Two small winches stand on a shelf across a test platform. Design the shelf. Positions are from the centre of its top: X toward the boat, Y along the shelf.

- It fits between two end boards 1,184 mm apart, and rests on 25 mm thick uprights just inside them. Boards and uprights are 200 mm wide.
- Two 5 x 60 screws come through each 18 mm end board, at X = ±50 and 19 mm below the top.
- Each winch's sole plate is held by four 5 x 30 screws, at X = 4 and 76, and Y = -325 and -273 for one, 225 and 277 for the other.
- Two flat bars that steady the boat are each held by three such screws, at X = -10, 35 and 80, on Y = -178 and 130. All these plates are 6.35 mm thick.
- Each winch weighs 60 N, and its rope adds up to 90 N downward.
- Damp indoor air; low cost; two a year.

Wood suits this job: the screws bite straight into it, and it costs little. One pine plank, 200 x 38 mm, is sawn to 1,184 mm, drilled and varnished all over against the damp.

The thickness comes from the span. Between the uprights there are 1,134 mm, and the two loads of 150 N bend the plank with about 45 N m. Its section modulus is 200 x 38² / 6 = 48,000 mm³, so the stress is about 1 MPa. With pine at 9 GPa it sags about 0.8 mm, which the winches don't notice.

All screws get 3.5 mm pilots, so that the plank doesn't split, above all at its ends. Those in the ends are 42 mm deep, which is what a 60 mm screw has left after an 18 mm board. Those in the top are 30 mm deep and stop short of the underside.

CAD program (build123d, mm):

```python
"""Shelf. The origin is at the centre of its underside, so its top lies at Z = 38."""

from build123d import *

UP = (0, 0, 1)
DOWN = (0, 0, -1)
WOOD_PILOT = 3.5
DECK_L = 1220
DECK_W = 630
PLANK_W = 200
PLANK_T = 38
END_PLY = 18
PLANK_X = -DECK_W + PLANK_W / 2
SHELF_L = DECK_L - 2 * END_PLY
END_SCREW_X = (-50, 50)
MID_Y, HOOK_Y = 586, 345
FALL_Y = (MID_Y - HOOK_Y, MID_Y + HOOK_Y)
BAR_SCREW_X = (-540, -495, -450)
BAR_Y = (MID_Y - 154, MID_Y + 154)
WINCH_X = -490
TABLE_Y = 70
SOLE_SCREWS = [(x, y) for x in (-36, 36) for y in (-26, 26)]


def place(at, z=UP, x=None):
    return Location(Plane(origin=at, z_dir=z, x_dir=x))


def hole(at, along, d, depth, blind=False, **more):
    return dict(at=tuple(at), along=tuple(along), d=d, depth=depth, blind=blind, **more)


def pilot(at, along, depth, blind=True):
    return hole(at, along, WOOD_PILOT, depth, blind)


def drill(holes):
    """Cuts holes, with their threads, countersinks and drill points, in the part being built."""
    cutters = []
    for h in holes:
        r, deep = h["d"] / 2, h["depth"] + (0 if h["blind"] else 0.6)
        mouth = h.get("countersink", h.get("tap", h["d"])) / 2
        side = [(mouth, 0), (r, mouth - r)] if "countersink" in h else [(mouth, h["tap_depth"]), (r, h["tap_depth"])] if "tap" in h and h["blind"] else []
        r = r if h["blind"] or "tap" not in h else mouth
        points = [(0, -0.6), (mouth, -0.6), *side, (r, deep), (0, deep + (0.6 * r if h["blind"] else 0))]
        section = Face(Wire.make_polygon([(x, 0, z) for x, z in points]))
        cutters.append(place(h["at"], h["along"]) * Solid.revolve(section, 360, Axis.Z))
    add(cutters, mode=Mode.SUBTRACT)


def block(x, y, z, mode=Mode.ADD):
    """A box between the given limits, in the part being built."""
    with Locations((min(x), min(y), min(z))):
        Box(abs(x[1] - x[0]), abs(y[1] - y[0]), abs(z[1] - z[0]), align=Align.MIN, mode=mode)


def both(half):
    return -half, half


TABLE_AT_Y = (FALL_Y[0] + TABLE_Y, FALL_Y[1] - TABLE_Y)
SHELF_SCREWS = [(WINCH_X + x, at + y) for at in TABLE_AT_Y for x, y in SOLE_SCREWS]
BAR_SCREWS = [(x, y) for y in BAR_Y for x in BAR_SCREW_X]


def on_plank(p):
    return p[0] - PLANK_X, p[1] - DECK_L / 2, PLANK_T


def end_pilots(length):
    return [pilot((x, end * length / 2, PLANK_T / 2), (0, -end, 0), 42) for x in END_SCREW_X for end in (-1, 1)]


SHELF_HOLES = [*end_pilots(SHELF_L), *(pilot(on_plank(p), DOWN, 30) for p in SHELF_SCREWS + BAR_SCREWS)]
x = both(PLANK_W / 2)
y = both(SHELF_L / 2)
thick = PLANK_T
holes = SHELF_HOLES

with BuildPart() as part:
    block(x, y, (0, thick))
    drill(holes)

result = part.part
```
